- Holds an encoder's lamp and sensor board in line with a glass disc on the motor shaft, within 0.2 mm sideways.
- Datum: the bracket's rear face. On it are a 12.98 mm pilot, 1.5 mm high; two M2.5 threads at 19 mm radius, 45 and 225 degrees; and a 2.5 mm hole, 2.3 mm deep, at 15.5 mm, 315 degrees. Angles count anticlockwise from the right, seen from behind.
- Disc: 26 mm across, from 12.1 to 13.1 mm. Its hub is up to 12 mm across.
- Lamp: 4.7 mm can on a 5.4 mm flange, underside at 4.5 mm, top at 10.8 mm, 11 mm below the axis. Two wires leave it.
- Board: 1.6 mm thick, underside at 14.5 mm; 2 mm holes at 16.5 mm radius, 205 and 335 degrees; 2.5 mm screw holes at 17.5 mm, 0 and 180 degrees, for 2.2 x 6.5 mm tapping screws.
- Cable ferrule: 7.2 mm hexagon under a 12 mm flange, 20 mm above the axis, at 9 mm; stop twist and push.
- Cover: its M2.5 screws pass at 20.5 mm radius, 15, 135 and 255 degrees, from 8 mm up inside ribs 5.5 mm wide.
- Loose wires nearby; 85 C.
- 10,000 a year.

If lamp and board sit on one part, only that part has to be aligned. A moulding in PBT-GF30 does this at 85 C without any adjustment.

Its 13.08 mm bore fits the turned pilot with 0.05 mm of play a side. A single 2.3 mm pin sets the angle, so it can't be fitted the wrong way round. The plate is 2 mm thick and takes the two M2.5 screws.

The lamp goes into a 7.6 mm tower from below, up to its flange, and its wires leave through a notch. The tower doesn't grip it, so it is glued in. The tower ends 1 mm short of the disc.

A 1.2 mm wall surrounds the disc with 1 mm of clearance and rises to the board, which keeps loose wires off the glass. Outside it stand two posts for the board's screws and two ribs with 1.92 mm pegs that place the board. A fork with a 7.4 mm gap holds the ferrule's flats against twist, and its outer end stops the flange when the cable is pushed.

The model, in CadQuery:

```python
"""Optics support. It stands on z = 0, the bracket's rear face, with y up; ENCODER_Z, LED_Z and BOARD_Z count from the motor's mounting face, 98 mm in front of that."""

import math
import cadquery as cq

CHAMFER = 0.3
DRAFT = 3  # degrees, on short cores and pockets
MOULD_DRAFT = 1  # degrees
CLEAR = {2.5: 2.9, 3: 3.4}
ENCODER_Z = 98
GROMMET_HEIGHTS = (20.5, 22, 24, 26, 30)  # of the cable's grommet, above the axis; only the first counts here: the ferrule's outer end
CRIMP_FLANGE = (12, 0.5)  # the cover's wall takes a pull on the cable, the support's fork a push
DISC = (8, 26, 1)
DISC_GAP = 0.5  # to the sensor; a pull on the shaft widens it
TRACK_AT = (0, -11)
LED = (4.7, 5, 1.3)  # TO-18: can, its height, lens
LED_FLANGE = (5.4, 0.4)
LED_Z = 102.5
TOWER_D = 7.6
TOWER_GAP = 1  # to the disc
SUPPORT = (13.08, 37, 2)  # bore, outside, plate
SUPPORT_SCREW_R = 19
SUPPORT_WASHER = (2.7, 6, 0.5)  # ISO 7089; 14 MPa on the plastic at 0.15 N m
SUPPORT_PIN = (2.5, 2)  # a single pin, so that the support fits one way only
SUPPORT_PIN_R = 15.5
PIN_PLAY = 0.2
GUARD = (28, 30.4)  # wall round the disc, up to the board: keeps the wires off the glass
FORK = (7.4, 12)  # gap and width: holds the cable's ferrule by its flats against twist
LED_NOTCH = (3.6, 3.5)
POST_R = 17.5
POST_D = 4.8
POST_HOLE = (1.8, 7.5)
PEG = (2, 1.5)  # hole in the board, height
PEG_PLAY = 0.08
PEG_R = 16.5
PEG_ANGLES = (205, 335)
PEG_RIB_W = 3
BOARD_Z = 112.5
SENSOR = (3, 3, 0.9)


def polar(radius, degrees):
    return (radius * math.cos(math.radians(degrees)), radius * math.sin(math.radians(degrees)))


SUPPORT_SCREWS = [polar(SUPPORT_SCREW_R, a) for a in (45, 225)]
SUPPORT_PIN_AT = polar(SUPPORT_PIN_R, 315)
PEGS = [polar(PEG_R, a) for a in PEG_ANGLES]
POST_ANGLES = (0, 180)
POSTS = [polar(POST_R, a) for a in POST_ANGLES]
DISC_Z = BOARD_Z - SENSOR[2] - DISC_GAP - DISC[2]


def discs(places, diameter, z):
    """A sketch of equal circles at the height z."""
    return cq.Workplane("XY", origin=(0, 0, z)).pushPoints(places).circle(diameter / 2)


def spoke(inner, outer, width, angle, z):
    """A sketch of a radial rib at the height z, whose round ends have their centres at these two radii."""
    return (
        cq.Workplane("XY", origin=(0, 0, z))
        .transformed(rotate=(0, 0, angle))
        .center((inner + outer) / 2, 0)
        .slot2D(outer - inner + width, width)
    )


def led_notch():
    return (
        cq.Workplane("XY")
        .moveTo(TRACK_AT[0], TRACK_AT[1] - SUPPORT[1] / 4)
        .rect(LED_NOTCH[0], SUPPORT[1] / 2)
        .extrude(LED_NOTCH[1], taper=DRAFT)
    )


TOWER_H = DISC_Z - TOWER_GAP - ENCODER_Z
GUARD_H = BOARD_Z - ENCODER_Z
FORK_Y = GROMMET_HEIGHTS[0] - CRIMP_FLANGE[1] - 0.05

(bore, outside, plate), guard, led = SUPPORT, GUARD[1] / 2, LED_Z + LED_FLANGE[1] - ENCODER_Z
rise, draft = GUARD_H - plate, MOULD_DRAFT / 2 + 0.1

support = (
    cq.Workplane("XY")
    .circle(outside / 2)
    .extrude(plate)
    .union(discs(POSTS + SUPPORT_SCREWS, SUPPORT_WASHER[1] + 0.4, 0).extrude(plate))
    .union(
        cq.Workplane("XY")
        .moveTo(0, (FORK_Y + CHAMFER) / 2)
        .rect(FORK[1] + 1, FORK_Y + CHAMFER)
        .extrude(plate)
    )
)

# guard, with the board's posts, the ribs of its pegs and the cable's fork on the outside
support = support.union(discs([(0, 0)], GUARD[1], GUARD_H).extrude(-rise, taper=-draft))
for angles, radius, width in ((POST_ANGLES, POST_R, POST_D), (PEG_ANGLES, PEG_R, PEG_RIB_W)):
    for angle in angles:
        support = support.union(spoke(guard - 2, radius, width, angle, GUARD_H).extrude(-rise, taper=-draft))
fork_length = FORK_Y - guard + 3
fork = (
    cq.Workplane("XY", origin=(0, 0, plate))
    .pushPoints([(side * (FORK[0] + FORK[1]) / 4, FORK_Y - fork_length / 2) for side in (-1, 1)])
    .rect((FORK[1] - FORK[0]) / 2, fork_length)
    .extrude(rise, taper=draft)
)
support = (
    support.union(fork)
    .cut(discs([(0, 0)], GUARD[0], GUARD_H).extrude(-rise, taper=draft))
    .union(discs([TRACK_AT], TOWER_D, TOWER_H).extrude(plate - TOWER_H, taper=-MOULD_DRAFT))
)

# bore for the bracket's pilot, the pin, and the board's pegs
pilot = (
    cq.Workplane("XZ")
    .polyline([(0, 0), (bore / 2 + CHAMFER, 0), (bore / 2, CHAMFER), (bore / 2, plate), (0, plate)])
    .close()
    .revolve(360, (0, 0, 0), (0, 1, 0))
)
support = (
    support.cut(pilot)
    .union(discs([SUPPORT_PIN_AT], SUPPORT_PIN[0] - PIN_PLAY, 0).extrude(-SUPPORT_PIN[1], taper=MOULD_DRAFT))
    .union(discs(PEGS, PEG[0] - PEG_PLAY, GUARD_H).extrude(PEG[1]))
    .faces(">Z")
    .edges()
    .chamfer(CHAMFER)
    .cut(discs(POSTS, POST_HOLE[0], GUARD_H).extrude(-POST_HOLE[1], taper=0.5))
    .cut(discs(POSTS, 2.8, 0).extrude(GUARD_H - POST_HOLE[1] - 1.5, taper=MOULD_DRAFT))
    .cut(discs(SUPPORT_SCREWS, CLEAR[2.5], 0).extrude(plate))
)

# the LED goes in from below, up to its flange; its wires leave through a notch
support = (
    support.cut(discs([TRACK_AT], LED_FLANGE[0] + 0.2, led).extrude(-led, taper=-MOULD_DRAFT))
    .cut(discs([TRACK_AT], LED[0] + 0.05, TOWER_H).extrude(led - TOWER_H, taper=-0.5))
    .cut(led_notch())
)

result = support
```
